Half of a mecanum wheel for a toy car: the half next to the car. It carries one end of eight rollers and takes the drive. Datum: wheel centre, z toward the car.

- Rollers: centred on a 23.4 mm radius, every 45 degrees. For the one on +x the pin runs along (0, 1, 1). Roller length 27.5; the 2 mm pins are rivets, 31.6 over the lugs, flared to 3.2 mm at 100 degrees on your side.
- Shaft: 8.5, two flats 7 apart, z 6 to −4, ramps 1.8 long at the car's end. A 2.6 × 8 screw enters its end.
- Bearing nose round the shaft: 12.7, ending at z 6.3.
- Outer half: four screw bosses on an 11.6 radius, one on +x, faces at z −4, screws driven from the car's side; its 12.4 bore beyond z −4 centres on your part.
- Floor at radius 30; car body at z 17.5.

Torque is 0.057 N m. A 550 g car may land on one wheel from 850 mm; the shaft must be spared. 100,000 a year.

The landing rules here: 4.6 J against a torque that puts only about 12 N on the edges of the flats. PA6 is tough, and it lets the rivets' tails be flared without cracking. It is moulded.

The plate is 1.8 mm thick at z 15.5. Each of its eight lobes ends in a lug turned square to its pin, 7 mm wide, which leaves the roller 0.25 mm of play at each end. A rib behind each lobe, 8 mm high near the middle and 3 at the lug, carries the load inward. Low ribs link the lobes.

The socket grips the shaft's full 10 mm, and its 12.2 mm end centres the outer half. Round the nose runs a sleeve with a 13.2 mm bore. In a hard landing it closes 0.25 mm and rests on the nose, so the shaft bends no further. The sleeve's floor meets the nose's end after 0.3 mm.

Four deep wells take the hub screws down to the joint.

The part in FreeCAD (millimetres):

```python
"""Inner hub right hand."""

import math
import FreeCAD as App
import Part
from FreeCAD import Vector

RIB = 1.2
DRAFT = 1
GAP = 0.15  # between mouldings that nest
CLEAR = 3.1
WELL = 8.6
WELL_BORE = 5.8
WHEEL_R, WHEEL_W = 30, 31
WHEEL_X = 62
ROLLERS, ROLLER_SLANT = 8, 45
ROLLER_R = 6.6
ROLLER_PITCH_R = WHEEL_R - ROLLER_R
LUG_HOLE = 2.15
RIVET_D = 3.2
RIVET_ANGLE = 100
HUB_T = 1.8
LUG_W, LUG_SPAN = 7, 31.6  # span: over the two lugs of a roller, along its pin
LOBE_R, LUG_RELIEF, LEAD_IN = 27.5, 1, 0.3
LOBE_RIB = [(7.7, 8), (16, 8), (19.5, 3.3), (25.5, 3)]  # behind each lobe: radius and height
EDGE_RIB_R, EDGE_RIB_H = 17.4, 2.8  # from rib to rib, past the root of each lug
HUB_SCREWS, HUB_SCREW_R, HUB_JOINT = 4, 11.6, 4  # from the inner side
SOCKET_D, SLEEVE_PLAY = 12.2, 0.25  # in a fall the hub's sleeve lands on the drive's nose, and spares the shaft
SHAFT_D, SHAFT_FLATS, SHAFT_RAMP = 8.5, 7, 1.8
SHOULDER_X = 56
SHAFT_END_X = 66
NOSE_D = 13


def tan(degrees):
    return math.tan(math.radians(degrees))


def polar(r, degrees):
    return r * math.cos(math.radians(degrees)), r * math.sin(math.radians(degrees))


UP = Vector(0, 0, 1)
DOWN = Vector(0, 0, -1)


def rect(x0, x1, y0, y1, z):
    return Part.makePolygon([Vector(x0, y0, z), Vector(x1, y0, z), Vector(x1, y1, z), Vector(x0, y1, z), Vector(x0, y0, z)])


def prism(outline, way):
    """A closed outline of points, extruded by a vector."""
    return Part.Face(Part.makePolygon(outline + outline[:1])).extrude(way)


def stub(at, way, d, length, draft=0):
    """A round post or hole, d across at its start, narrowing by its draft or widening if that is negative."""
    if draft:
        return Part.makeCone(d / 2, d / 2 - length * tan(draft), length, Vector(*at), way)
    return Part.makeCylinder(d / 2, length, Vector(*at), way)


def all_round(shapes):
    """The shapes of the first roller, repeated for every roller."""
    return [s.rotated(Vector(0, 0, 0), UP, 360 * k / ROLLERS) for k in range(ROLLERS) for s in shapes]


LUG_OUT = LUG_SPAN / 2
LUG_IN_R, LUG_OUT_R = ROLLER_PITCH_R - LUG_W / 2, ROLLER_PITCH_R + LUG_W / 2

# The place of the first roller, with the part's z toward the car; the seat's z runs along the pin.
ROLLER_SEAT = App.Placement(Vector(ROLLER_PITCH_R, 0, 0), App.Rotation(Vector(1, 0, 0), -ROLLER_SLANT))


def hub_plate():
    """A flat plate whose lobes each end in a lug, turned in square to its roller."""
    face, slant = WHEEL_W / 2, math.radians(ROLLER_SLANT)
    back = face - HUB_T
    bend = (LUG_OUT - face * math.cos(slant)) / math.sin(slant)
    notch = LUG_IN_R - LUG_RELIEF
    lobe = [(LUG_OUT_R, bend), (notch, bend), (notch, math.sqrt(LOBE_R ** 2 - notch ** 2))]
    outline = [App.Rotation(UP, 360 * k / ROLLERS).multVec(Vector(x, y, back)) for k in range(ROLLERS) for x, y in lobe]
    plate = prism(outline, Vector(0, 0, HUB_T))

    r = LUG_W / 2
    start, end = Vector(-r, 0, LUG_OUT), Vector(r, 0, LUG_OUT)
    sides = Part.makePolygon([start, Vector(-r, -10, LUG_OUT), Vector(r, -10, LUG_OUT), end])
    tip = Part.Arc(end, Vector(0, r, LUG_OUT), start).toShape()
    lug = Part.Face(Part.Wire(sides.Edges + [tip])).extrude(Vector(0, 0, -HUB_T))
    lug = lug.transformed(ROLLER_SEAT.toMatrix())
    lug = lug.cut(Part.makeBox(2 * LOBE_R, 2 * LOBE_R, 10, Vector(0, -LOBE_R, face)))

    side = [(LOBE_RIB[0][0], face), *[(r, back - h) for r, h in LOBE_RIB], (LOBE_RIB[-1][0] + 1, face)]
    wide = (RIB + 0.1) / 2
    narrow = wide - 10 * tan(DRAFT / 2)
    section = [Vector(0, -wide, back), Vector(0, wide, back), Vector(0, narrow, back - 10), Vector(0, -narrow, back - 10)]
    rib = prism([Vector(x, -2, z) for x, z in side], Vector(0, 4, 0)).common(prism(section, Vector(2 * LOBE_R, 0, 0)))

    x0, x1, y1 = EDGE_RIB_R - RIB / 2, EDGE_RIB_R + RIB / 2, EDGE_RIB_R * tan(360 / ROLLERS)
    inset = EDGE_RIB_H * tan(DRAFT)
    edge_rib = Part.makeLoft([
        rect(x0, x1, 0, y1, back),
        rect(x0 + inset, x1 - inset, inset, y1 - inset, back - EDGE_RIB_H),
    ], True, True)
    return plate.multiFuse(all_round([lug, rib, edge_rib])).removeSplitter()


def countersink(d):
    """How deep the rivet's cone goes until it is d across."""
    return (RIVET_D - d) / 2 / tan(RIVET_ANGLE / 2)


def lug_hole():
    """The countersink, the land and the inner lead-in of the first lug's hole."""
    inner, sunk = LUG_OUT - HUB_T, countersink(LUG_HOLE)
    parts = (
        stub((0, 0, LUG_OUT - sunk), UP, LUG_HOLE, sunk, -RIVET_ANGLE / 2),
        stub((0, 0, inner), UP, LUG_HOLE, HUB_T),
        stub((0, 0, inner + LEAD_IN), DOWN, LUG_HOLE, LEAD_IN, -45),
    )
    return [part.transformed(ROLLER_SEAT.toMatrix()) for part in parts]


HUB_SPOTS = [polar(HUB_SCREW_R, 360 * k / HUB_SCREWS) for k in range(HUB_SCREWS)]
SHOULDER, SHAFT_END = SHOULDER_X - WHEEL_X, SHAFT_END_X - WHEEL_X
SLEEVE_BORE = NOSE_D - 0.3 + 2 * SLEEVE_PLAY


def shaft_end(grow=0):
    """The shaft beyond its bearing; its two flats run out in ramps, and leave no notch."""
    r, flat, length = SHAFT_D / 2 + grow, SHAFT_FLATS / 2 + grow, SHAFT_END - SHOULDER
    side = [(r + 0.3, 0), (flat, SHAFT_RAMP), (flat - (length - SHAFT_RAMP) * tan(0.55 * DRAFT), length)]
    side += [(-y, z) for y, z in side[::-1]]
    flats = prism([Vector(-2 * r, y, -SHOULDER - z) for y, z in side], Vector(4 * r, 0, 0))
    return stub((0, 0, -SHOULDER), DOWN, 2 * r, length, DRAFT / 2).common(flats)


face = WHEEL_W / 2

# socket of the shaft
bottom = -SHAFT_END - HUB_T
socket = stub((0, 0, bottom), UP, SOCKET_D, SHAFT_END - SHOULDER + HUB_T, -DRAFT / 2)
socket = socket.makeChamfer(0.4, [e for e in socket.Edges if abs(e.CenterOfMass.z - bottom) < 0.01])

# sleeve round the drive's nose
sleeve = stub((0, 0, -SHOULDER - HUB_T), UP, SLEEVE_BORE + 2 * HUB_T, face + SHOULDER, -DRAFT / 2)

solids = [socket, sleeve]
holes = [
    stub((0, 0, -SHOULDER), UP, SLEEVE_BORE, face, -DRAFT / 2),
    shaft_end(GAP / 2),
    stub((0, 0, -SHAFT_END), DOWN, CLEAR, HUB_T),
]
for x, y in HUB_SPOTS:
    solids.append(stub((x, y, -HUB_JOINT), UP, WELL - 0.2, face - HUB_T + HUB_JOINT, -DRAFT / 2))
    holes.append(stub((x, y, HUB_T - HUB_JOINT), UP, WELL_BORE, face + HUB_JOINT, -DRAFT / 2))
    holes.append(stub((x, y, -HUB_JOINT), UP, CLEAR, HUB_T))
holes += all_round(lug_hole())

hub = hub_plate().multiFuse(solids).removeSplitter()
for hole in holes:
    hub = hub.cut(hole)

result = hub.removeSplitter()
Part.show(result)
```
